Air returning under the work tray of a biosafety cabinet passes below a rear baffle on its way to the blower, and a loose catch must close that gap to towels and wipes while the air goes through. It stands on the spill pan between walls 1,232 mm apart; taking the pan's surface as zero height and measuring forward from the cabinet's rear face, the baffle's foot ends at 96 and the tray's underside lies about 50.7 mm up. Two upright pins in the pan, 6 mm across and 8 high with a 7.5 mm weld collar, stand at 76, one 500 mm right of the middle and the other 400 left; it comes out without tools once the tray is lifted, is autoclaved or wiped with ethanol or rinsed bleach, and 2,000 are made a year.

An L-shaped strip needs no fastener here: its foot drops over the pins and the tray above keeps it down. The upright is 50 mm high, about 0.7 mm short of the tray, so it can't rise off 8 mm pins while the tray is in place. The 42 mm foot reaches back under the baffle.

The upright has 92 vertical slots of 37 x 10 mm, which open about half its face, some 0.032 m². A towel can't follow the air through a 10 mm slot. The webs are 3 mm wide in 1.2 mm sheet, enough for clean punching on a turret. Punched edges and corners left sharp could cut the glove that lifts out a soiled screen, so a brushing machine deburrs the flat blank on both faces and breaks all edges, those of the slots too, by 0.3 mm; one bend then shapes the part. Bleach and the autoclave decide 304 stainless.

Both pin holes are 8 mm wide, to clear the weld collars. Two round ones would allow an error of only 0.5 mm over the 900 mm between the pins, where ordinary sheet-metal work may be out by 0.8 mm, and a foot caught on a collar can push up the tray. So the left hole is a slot 12 mm long, lengthwise of the screen: it gives 2.25 mm either way and the round hole 0.25 mm, which together allow an error of 2.5 mm. As the pins stand unevenly about the middle, the screen fits only one way round. Its length is 1,226 mm, with 3 mm free at each wall.

CAD program (FreeCAD, mm):

```python
"""Towel screen. Drops over two pins in the pan and closes the gap under the baffle; the tray keeps it down"""

import math

import FreeCAD as App
import Part
from FreeCAD import Vector

SKIN = 1.2
INNER = 616
SCREEN_X, SCREEN_H, SCREEN_PINS = -98, 50, [(-76, -500), (-76, 400)]  # the pins stand unevenly, so it fits one way only
SCREEN_W = 42
SLOT_L, SLOT_W, SLOT_Z = 37, 10, 27
SLOT_COUNT, SLOT_PITCH = 92, 13
PIN_HOLE_D, PIN_SLOT_L = 8, 12  # the left pin's hole is a slot, for the error between the pins

# Bent sheet: an L section with its bend, drawn at one end and extruded along y
y0 = 3 - INNER
bend = 2 * SKIN  # outside radius; the inside radius is SKIN
mid_out = bend - bend * math.sqrt(0.5)
mid_in = bend - SKIN * math.sqrt(0.5)


def at(x, z):
    return Vector(SCREEN_X + x, y0, z)


section = Part.Wire([
    Part.makeLine(at(0, SCREEN_H), at(0, bend)),
    Part.Arc(at(0, bend), at(mid_out, mid_out), at(bend, 0)).toShape(),
    Part.makeLine(at(bend, 0), at(SCREEN_W, 0)),
    Part.makeLine(at(SCREEN_W, 0), at(SCREEN_W, SKIN)),
    Part.makeLine(at(SCREEN_W, SKIN), at(bend, SKIN)),
    Part.Arc(at(bend, SKIN), at(mid_in, mid_in), at(SKIN, bend)).toShape(),
    Part.makeLine(at(SKIN, bend), at(SKIN, SCREEN_H)),
    Part.makeLine(at(SKIN, SCREEN_H), at(0, SCREEN_H)),
])
screen = Part.Face(section).extrude(Vector(0, 2 * INNER - 6, 0))

# Upright slots through the wall
x = SCREEN_X - 1
r = SLOT_W / 2
low = SLOT_Z - SLOT_L / 2 + r
high = SLOT_Z + SLOT_L / 2 - r
outline = Part.Wire([
    Part.makeLine(Vector(x, r, low), Vector(x, r, high)),
    Part.Arc(Vector(x, r, high), Vector(x, 0, high + r), Vector(x, -r, high)).toShape(),
    Part.makeLine(Vector(x, -r, high), Vector(x, -r, low)),
    Part.Arc(Vector(x, -r, low), Vector(x, 0, low - r), Vector(x, r, low)).toShape(),
])
slot = Part.Face(outline).extrude(Vector(SKIN + 2, 0, 0))
cuts = [slot.translated(Vector(0, (i - (SLOT_COUNT - 1) / 2) * SLOT_PITCH, 0)) for i in range(SLOT_COUNT)]

# Pin holes through the foot: a round one on the right, and a slot along y on the left
(right_x, right_y), (left_x, left_y) = SCREEN_PINS
r = PIN_HOLE_D / 2
low = left_y - PIN_SLOT_L / 2 + r
high = left_y + PIN_SLOT_L / 2 - r
outline = Part.Wire([
    Part.makeLine(Vector(left_x + r, low, -6), Vector(left_x + r, high, -6)),
    Part.Arc(Vector(left_x + r, high, -6), Vector(left_x, high + r, -6), Vector(left_x - r, high, -6)).toShape(),
    Part.makeLine(Vector(left_x - r, high, -6), Vector(left_x - r, low, -6)),
    Part.Arc(Vector(left_x - r, low, -6), Vector(left_x, low - r, -6), Vector(left_x + r, low, -6)).toShape(),
])
cuts += [Part.makeCylinder(r, 12, Vector(right_x, right_y, -6)), Part.Face(outline).extrude(Vector(0, 0, 12))]

# Deburr the flat blank and break all edges by 0.3, those of the slots too; the break is too small to model
screen = screen.cut(cuts)

result = screen
Part.show(result)
```
